This is the front left cabriole leg of a commode, with the corner post that carries drawer rails and side frame. Measure outward from the post's inner vertical corner, and up from the floor.

Tenons arriving are 9 mm thick and 22 mm long:
- from the front rails, centred 37 mm out: 360 to 398 high; centred 37 and 17 mm out: 582 to 608 and 792 to 818;
- from the side frame, centred 37 mm out: 360 to 404 and 785 to 820.

A 6 mm plywood side panel enters 7.5 mm on the same 37 mm line, from 404.5 to 784.5 high. The outer faces of rails and side frame lie 48 mm out. Both aprons end at 350 mm. Drawer fronts close against the front face, on the 16 mm next to the inner edge. The top sits at 832 mm and reaches 66 mm out, and the leg should stay under it.

Worst load: 550 N upward at the toe's edge. We need 200 a year.

One piece of oak runs from floor to top, grain lengthwise, so no joint interrupts the leg at the knee. It is sawn square, mortised while its faces are flat, then profiled on a CNC router from the two outer faces. Neither cut reaches the inner edge, so its radius of up to 4 mm is rounded by hand.

The post is 48 mm square, flush with rails and side frame. Its outer corner has a 12 mm radius, which leaves a flat face for the drawer fronts to close on. The knee swells to 59.5 mm out, inside the top's edge.

The ankle is 25 mm square at 66 mm height, and the hoof spreads to 34.5 mm at the floor. Its toe lies 26 mm outside the ankle's centre both ways, so bending is 2 x 550 x 26 / 2,604 = 11 MPa, low for oak.

Mortises are 23 mm deep and 9.2 mm wide. Those from the two faces miss each other by 9.4 mm. Their lower ends are square and carry the tenons; the 0.2 mm of play is above. The panel groove is 6.6 mm wide and 8 mm deep.

The part in FreeCAD (millimetres):

```python
"""Front leg left."""

import math

import FreeCAD as App
import Part
from FreeCAD import Vector

CASE_H = 832
POST = 48
LEVELS = (408, 618, CASE_H)  # upper faces of apron, middle rail and top rail
RAIL_H, TOP_RAIL_H = 43, 47
FRAME_T = 22
PLAY = 0.2
TENON_T = 9
MORTISE_D = 23
TENON_OUT, TENON_IN = POST - FRAME_T / 2, 17  # the two lines of tenons, from the post's inner corner
RAIL_TENON = (7, 33)  # above the rail's underside
APRON_TENON, SIDE_APRON_TENON, SIDE_RAIL_TENON = (360, 398), (360, 404), (785, 820)  # above the floor
GROOVE_W = 6.6  # takes EN 315 plywood, which is 5.4 to 6.4 thick
PANEL_D = 8
KNEE = [(387, 0, POST, 12, 1, 1), (368, 0, 54.5, 14, 7.5, 1), (350, 0, 58, 15, 10.5, 1)]
SHANK = [KNEE[-1], (330, 7.5, 59.5, 15, 9, 2.5), (305, 11.5, 59, 14, 7, 3.5), (275, 11.5, 55.5, 13, 5.5, 4),
         (243, 9, 50.5, 12, 5, 4), (210, 6, 45, 11, 4.5, 4), (176, 4, 39.5, 10, 4, 4), (143, 3.5, 35, 9, 4, 4),
         (112, 5.5, 34, 8, 4, 4), (86, 9.5, 35.5, 7, 3.5, 3.5), (66, 13, 38, 6, 3, 3)]
HOOF = [SHANK[-1], (61, 14, 39.5, 6, 3, 3), (56.5, 14.5, 43, 6, 3, 3), (52.5, 15, 47.5, 6, 3, 3), (47, 15.5, 50, 6, 3, 3),
        (41, 16, 49, 6, 3, 3), (35, 16.5, 47, 6, 3, 3), (27, 17, 47.5, 5.5, 3, 3), (18, 17, 49.5, 5, 3, 3),
        (9, 17, 51, 5, 3, 3), (0, 17, 51.5, 5, 3, 3)]
RAIL_Z = (LEVELS[0] - RAIL_H, LEVELS[1] - RAIL_H, CASE_H - TOP_RAIL_H)  # the last two are the undersides of middle and top rail; the first is not used here


def mortise(line, tenon, z=0):
    """Square-ended; the tenon's lower edge bears on it and sets the rail's height."""
    return line, z + tenon[0], z + tenon[1] + PLAY, TENON_T + PLAY, MORTISE_D


FRONT_MORTISES = [mortise(TENON_OUT, APRON_TENON), *[mortise(v, RAIL_TENON, z) for v in (TENON_OUT, TENON_IN) for z in RAIL_Z[1:]]]
SIDE_MORTISES = [mortise(TENON_OUT, tenon) for tenon in (SIDE_APRON_TENON, SIDE_RAIL_TENON)]
SIDE_MORTISES += [(TENON_OUT, SIDE_APRON_TENON[1] - GROOVE_W, SIDE_RAIL_TENON[0] + GROOVE_W, GROOVE_W, PANEL_D)]


def leg_section(z, inner, outer, r_outer, r_side, r_inner):
    corners = [Vector(inner, inner, z), Vector(outer, inner, z), Vector(outer, outer, z), Vector(inner, outer, z)]
    radii = [r_inner, r_side, r_outer, r_side]
    ways = [Vector(1, 0, 0), Vector(0, 1, 0), Vector(-1, 0, 0), Vector(0, -1, 0)]
    edges = []
    for i in range(4):
        j = (i + 1) % 4
        corner, r = corners[j], radii[j]
        start = corners[i] + ways[i] * radii[i]
        end = corner - ways[i] * r
        middle = corner + (ways[j] - ways[i]) * (r * (1 - math.sqrt(0.5)))
        edges.append(Part.LineSegment(start, end).toShape())
        edges.append(Part.Arc(end, middle, corner + ways[j] * r).toShape())
    return Part.Wire(edges)


def leg_loft(rows):
    wires = [leg_section(*row) for row in rows]
    return Part.makeLoft(wires, False, False, False, 8)


def leg_blank():
    """Post, knee, shank and hoof, alike on both sides of the diagonal."""
    post = leg_section(*KNEE[0]).extrude(Vector(0, 0, CASE_H - KNEE[0][0]))
    faces = [Part.Face(leg_section(CASE_H, *KNEE[0][1:])), Part.Face(leg_section(*HOOF[-1]))]
    faces += post.Faces
    for rows in (KNEE, SHANK, HOOF):
        for face in leg_loft(rows).Faces:
            box = face.BoundBox
            if min(box.XMax, box.YMax) < 0.1:  # the knee's inner sides are flat and continue the post's
                face = Part.Face(face.OuterWire)
            faces.append(face)
    skin = Part.makeCompound(faces)
    skin.sewShape()
    return Part.makeSolid(skin.Shells[0]).removeSplitter()


leg = leg_blank()
for line, z0, z1, width, depth in FRONT_MORTISES:
    leg = leg.cut(Part.makeBox(depth, width, z1 - z0, Vector(0, line - width / 2, z0)))
for line, z0, z1, width, depth in SIDE_MORTISES:
    leg = leg.cut(Part.makeBox(width, depth, z1 - z0, Vector(line - width / 2, 0, z0)))

result = leg
Part.show(result)
```
